- Bottom of a bench machine; carries its electrics, about 5 kg, and earths them.
- Datum: x from the centreline, y from the machine's front edge. Repeat x on both sides.
- Side rails stand on it at x 420 to 450. M5 foot screws pass up into them at x 435, y 100, 330, 455, 555; M4 screws at y 250, 410.
- Front panel: rear face at y 14.5; M4 screws at y 21, x 0, 200, 400. Rear panel: y 588.5.
- Bridge columns (y 452 to 556) and side cheeks (front edge to y 90) bolt to the side rails' outer faces at x 450. They and the rear panel reach down to the tray's underside.
- Units with M3 screws from above: drivers at x 70, 115, 160, 280, 325, y 410 ± 56; controller (345, 222), 90 x 140; relay (85, 112), 58 across; fuses (26, 255), 74 along; connector (385, 400), 62 along; supply at x 75 and 150, y 171.5 and 298.5; board (345, 551), 70 x 46.
- Once only: mains filter (0, 505), 62 across; M4 earth points (55, 550) and (50, 21).
- 120 a year.

Everything here is a flat pattern of holes, so one laser-cut sheet does the job without a bend. It measures 899 x 573.3 mm and starts 0.2 mm behind the front panel. Its other three edges stay 0.5 mm clear of the columns, side cheeks and rear panel. With no gap there, a sheet cut slightly large, or shifted in its clearance holes, would hold a column off its rail and out of plumb. The holes let it shift by 0.25 mm, which leaves 0.25 mm at each edge for the cut.

The thickness follows from the screws. Fifty-eight M3 threads are tapped straight into the sheet, and 4 mm gives each of them eight turns. The units can then be changed from above, with no nuts to hold underneath. Strength does not decide it: the feet sit directly under the side rails, so the machine's weight passes through the sheet and does not bend it.

Screws for feet, rails and front panel pass through clearance holes of 5.5 and 4.5 mm. The 5052 aluminium stays bare, because paint or anodising would insulate the earth points. The sheet weighs about 5.5 kg.

The model, in build123d:

```python
"""Floor tray. z counts from the bench: the tray lies on feet 15 high."""

from build123d import *

SIDES = (-1, 1)  # left and right station
UP = (0, 0, 1)
CUT = Mode.SUBTRACT
CLEAR = {3: 3.4, 4: 4.5, 5: 5.5, 6: 6.6}
HALF_W = 450
FOOT_H, FLOOR_T = 15, 4
FRAME_Z = FOOT_H + FLOOR_T
REAR_Y = 588.5
EDGE_GAP = 0.5  # to columns, side cheeks and rear panel, so that the sheet never holds them off the side rails
FEET = [(s * 435, y) for s in SIDES for y in (100, 330, 455, 555)]
FLOOR_SIDE_SCREWS = [(s * 435, y) for s in SIDES for y in (250, 410)]
FLOOR_FRONT_SCREWS = [(x, 21) for x in (-400, -200, 0, 200, 400)]
RECESS = 12
FASCIA_T = 2.5
SUPPLY_AT = (150, 235)
SUPPLY_PLATE_SCREWS = (75, 127)
CONTROLLER_AT, CONTROLLER_SCREWS = (345, 222), (90, 140)
DRIVER_X, DRIVER_Y, DRIVER_SCREWS = (70, 115, 160, 280, 325), 410, 112  # tilt, turn, Z, Y, X
RELAY_AT, RELAY_SCREWS, BASE_JUNCTION_AT = (85, 112), 58, (385, 400)
FUSES_AT = (26, 255)
FUSES_SCREWS = 74
BOARD_AT = (345, 551)
BOARD_SCREWS = (70, 46)
FILTER_AT, FILTER_SCREWS = (0, 505), 62
EARTH_AT = (55, 550)
FASCIA_EARTH_AT = (50, 21)
JUNCTION_SCREWS = 62


def seat(at, way):
    """A place whose z axis points the given way."""
    return Location(Plane(origin=at, z_dir=way))


def grid(dx, dy, x=0, y=0):
    return [(x + i * dx / 2, y + j * dy / 2) for i in (-1, 1) for j in (-1, 1)]


def both(half):
    return -half, half


def slab(x, y, z, mode=Mode.ADD):
    with Locations((sum(x) / 2, sum(y) / 2, sum(z) / 2)):
        Box(abs(x[1] - x[0]), abs(y[1] - y[0]), abs(z[1] - z[0]), mode=mode)


def section(plane, outline, *voids):
    """A profile's section, as a sketch on that plane."""
    with BuildSketch(plane) as sketch:
        Polygon(*outline, align=None)
        for void in voids:
            Polygon(*void, align=None, mode=CUT)
    return sketch.sketch


def turned(profile):
    """A solid of revolution about z from (diameter, z) corners."""
    with BuildPart() as part:
        revolve(section(Plane.XZ, [(d / 2, z) for d, z in profile]), Axis.Z)
    return part.part


def bored(points, face, steps):
    """Stepped holes under the points, on a face that looks the given way; steps: (diameter, depth) corners."""
    tool = turned([(0, 0), *[(d, -z) for d, z in steps], *([(0, -steps[-1][1])] if steps[-1][0] else [])])
    with Locations(*[seat(p, face) for p in points]):
        add(tool, mode=CUT)


def drilled(points, face, d, depth):
    bored(points, face, [(d, 0), (d, depth)])


DRIVER_HOLES = [(s * x, DRIVER_Y + y) for s in SIDES for x in DRIVER_X for y in both(DRIVER_SCREWS / 2)]
CONTROLLER_HOLES = [p for s in SIDES for p in grid(*CONTROLLER_SCREWS, s * CONTROLLER_AT[0], CONTROLLER_AT[1])]
RELAY_HOLES = [(s * RELAY_AT[0] + x, RELAY_AT[1]) for s in SIDES for x in both(RELAY_SCREWS / 2)]
FILTER_HOLES = [(FILTER_AT[0] + x, FILTER_AT[1]) for x in both(FILTER_SCREWS / 2)]
FUSE_HOLES = [(s * FUSES_AT[0], FUSES_AT[1] + y) for s in SIDES for y in both(FUSES_SCREWS / 2)]
JUNCTION_HOLES = [(s * BASE_JUNCTION_AT[0], BASE_JUNCTION_AT[1] + y) for s in SIDES for y in both(JUNCTION_SCREWS / 2)]
SUPPLY_PLATE_HOLES = grid(*SUPPLY_PLATE_SCREWS, -SUPPLY_PLATE_SCREWS[0] / 2)  # only on the supply's inner half, which a screwdriver reaches from above
SUPPLY_HOLES = [(s * (SUPPLY_AT[0] + x), SUPPLY_AT[1] + y) for s in SIDES for x, y in SUPPLY_PLATE_HOLES]
UNIT_HOLES = DRIVER_HOLES + CONTROLLER_HOLES + RELAY_HOLES + FUSE_HOLES + FILTER_HOLES + JUNCTION_HOLES + SUPPLY_HOLES
BOARD_HOLES = [p for s in SIDES for p in grid(*BOARD_SCREWS, s * BOARD_AT[0], BOARD_AT[1])]

with BuildPart() as tray:
    slab(both(HALF_W - EDGE_GAP), (RECESS + FASCIA_T + 0.2, REAR_Y - EDGE_GAP), (FOOT_H, FRAME_Z))
    on = lambda points: [(x, y, FRAME_Z) for x, y in points]
    drilled(on(FEET), UP, CLEAR[5], FLOOR_T)
    drilled(on(FLOOR_SIDE_SCREWS + FLOOR_FRONT_SCREWS + [EARTH_AT, FASCIA_EARTH_AT]), UP, CLEAR[4], FLOOR_T)
    drilled(on(UNIT_HOLES + BOARD_HOLES), UP, 3, FLOOR_T)

result = tray.part
```
